Researchers want nine equal round films on each 60 x 60 glass, in a square grid with at least 2 of bare glass between them. A loose mask under the glass shapes them.

The mask lies in a tray that turns about the glass's middle:
- Its seat is 57.2 x 57.2 with 3 mm corners, and lies 0.7 below the glass.
- Below the seat, the tray is open over 53 x 53.
- The mask must not touch the glass, yet be no more than 0.3 away from it.

Vapour arrives from two sources 300 below, each 45 off the axis. The mask works in high vacuum, bears only its own weight, and is lifted out by hand for cleaning. One goes with each machine, 30 a year.

The thickness follows from the gap. The seat is 0.7 below the glass, so a 0.5 sheet leaves 0.2. A 0.3 sheet would leave 0.4, over the limit of 0.3. A thicker sheet would come nearer the glass and shade the films' edges more: at 0.5 the slanting vapour already loses up to 0.5 x (45 + 24) / 300 = 0.12 mm there.

The nine holes are 14 across at 17 pitch. That leaves webs of 3 between films. The outermost edge is 24 from the middle, 2.5 inside the tray's opening, so the tray doesn't shade it.

The outline is 57 x 57 with 3 mm corners, 0.1 clear on each side, so the mask drops in and lifts out by hand. It is laser-cut from 304 sheet, which can be cleaned for vacuum and needs no tool for its pattern. Whether so thin a sheet stays flat enough is to be tested.

CAD program (build123d, mm):

```python
"""Mask."""

from build123d import *

CUT = Mode.SUBTRACT
MASK_T = 0.5


def boss(d, z0, z1, points=((0, 0),), mode=Mode.ADD):
    with Locations(*[(x, y, (z0 + z1) / 2) for x, y in points]):
        Cylinder(d / 2, abs(z1 - z0), mode=mode)


def holes(d, z0, z1, points=((0, 0),)):
    boss(d, z0, z1, points, CUT)


def slab(w, h, r, z0, z1, points=((0, 0),), mode=Mode.ADD, plane=Plane.XY):
    with BuildSketch(plane.offset(z0)) as outline:
        with Locations(*points):
            RectangleRounded(w, h, r) if r else Rectangle(w, h)
    extrude(outline.sketch, z1 - z0, mode=mode)


with BuildPart() as mask:
    slab(57, 57, 3, 0, MASK_T)
    holes(14, 0, MASK_T, [(17 * i, 17 * k) for i in (-1, 0, 1) for k in (-1, 0, 1)])

result = mask.part
```
